This is the top member of the welded hoop at the back of a mower's cover frame. It carries the rear of the hood and the top panel. Sideways sizes are from the machine's middle.
- At each end it meets a 30 mm square tube that slopes down at 17 degrees. The centre lines cross at 357 mm.
- Two 30 mm square rails butt against its front face at 344 mm.
- Hinge plates are welded to the same face at 170 mm, and tabs for the panel at 0 and 311 mm.
- Pushing the open hood against its stop pulls one hinge with up to 500 N.
- All joints are welded and in sight, out in the weather.
- 400 a year.

The rails prop the bar at 344 mm on each side, so it bends over 688 mm. A pull of 500 N at one hinge gives 500 × 174 × 514 / 688 = 65 N m.

I use the same 30 mm square section as the tubes that it meets, so the faces run through flush at the corners, and its flat front takes rails, plates and tabs without notching. With a 2 mm wall in S235 the section modulus is about 1,800 mm³, so the stress is only some 36 MPa. The wall is there for welding more than for strength.

Both ends are mitred on the saw at 8.5 degrees, half the 17 degree turn, so that the cut faces match. The length is 713.5 mm on the centre line.

CAD program (build123d, mm):

```python
"""Hoop bar. x runs along its centre line from one end, so the machine's middle is at x = 356.8; -y is up and +z is the front."""

from math import radians, tan
from build123d import *

FRAME_X = 456
FRAME_TOP = 382
RAIL, RAIL_WALL, RAIL_X, RAIL_TOP, KNEE_Y, NOSE_Y, NOSE_SLOPE, HOOP_Y, SHOULDER_SLOPE = 30, 2, 344, 563, -326, -538, 28, 315, 17
RAIL_OUT = RAIL_X + RAIL / 2
HOOP_FRONT = HOOP_Y - RAIL / 2
PANEL_TOP = 561


def slope(angle):
    return tan(radians(angle))


def both_sides(half):
    """The whole outline from its +x half."""
    return [*half, *((-p[0], *p[1:]) for p in reversed(half))]


def side_plane(x):
    return Plane.YZ.offset(x)


def outline(corners, plane=Plane.XY):
    """A sketch through corners (u, v), or (u, v, radius) where one is rounded."""
    with BuildSketch() as sketch:
        area = sum(a[0] * b[1] - a[1] * b[0] for a, b in zip(corners, [*corners[1:], corners[0]]))
        Polygon(*(p[:2] for p in (corners if area > 0 else corners[::-1])), align=None)
        for p in corners:
            if len(p) > 2 and p[2]:
                fillet(sketch.vertices().sort_by_distance((*p[:2], 0))[0], p[2])
    return plane * sketch.sketch


def box_tube(size, wall, length, start=0, end=0, height=None):
    """Tube along x, square unless it has a height of its own; its ends are mitred in plan by these angles."""
    with BuildSketch(side_plane(-size)) as section:
        RectangleRounded(size, height or size, 2 * wall)
        RectangleRounded(size - 2 * wall, (height or size) - 2 * wall, wall, mode=Mode.SUBTRACT)
    extrude(section.sketch, length + 2 * size)
    cuts = [(-size * slope(start), -size), (length - size * slope(end), -size), (length + size * slope(end), size), (size * slope(start), size)]
    extrude(outline(cuts), height or size, both=True, mode=Mode.INTERSECT)


def mitred(points, k):
    """Length and end mitres of the k-th tube on a centre line."""
    ways = [b - a for a, b in zip(points, points[1:])]
    turn = lambda i: round(ways[i].get_angle(ways[i + 1]) / 2, 3) if 0 <= i < len(ways) - 1 else 0
    return ways[k].length, turn(k - 1), -turn(k)


def nose_z(y, top=PANEL_TOP):
    return top - (KNEE_Y - y) * slope(NOSE_SLOPE)


RAIL_LINE = [Vector(0, HOOP_FRONT, RAIL_TOP - RAIL / 2), Vector(0, KNEE_Y + RAIL / 2 * slope(NOSE_SLOPE / 2), RAIL_TOP - RAIL / 2),
             Vector(0, NOSE_Y + RAIL / 2, nose_z(NOSE_Y, RAIL_TOP) - RAIL / 2 * slope(45 - NOSE_SLOPE / 2)), Vector(0, NOSE_Y + RAIL / 2, FRAME_TOP)]
HOOP_LINE = [Vector(x, HOOP_Y, z) for x, z in both_sides([
    (FRAME_X - RAIL / 2, FRAME_TOP), (FRAME_X - RAIL / 2, RAIL_TOP - (FRAME_X - RAIL_OUT) * slope(SHOULDER_SLOPE) - RAIL / 2 * slope(45 - SHOULDER_SLOPE / 2)),
    (RAIL_OUT - RAIL / 2 * slope(SHOULDER_SLOPE / 2), RAIL_TOP - RAIL / 2)])]
RAIL_TUBES = {"Rail": (RAIL_LINE, 0), "Rail slope": (RAIL_LINE, 1), "Rail foot": (RAIL_LINE, 2), "Hoop leg": (HOOP_LINE, 0), "Hoop shoulder": (HOOP_LINE, 1),
              "Hoop bar": (HOOP_LINE, 2)}
name = "Hoop bar"

with BuildPart() as part:
    box_tube(RAIL, RAIL_WALL, *mitred(*RAIL_TUBES[name]))

result = part.part
```
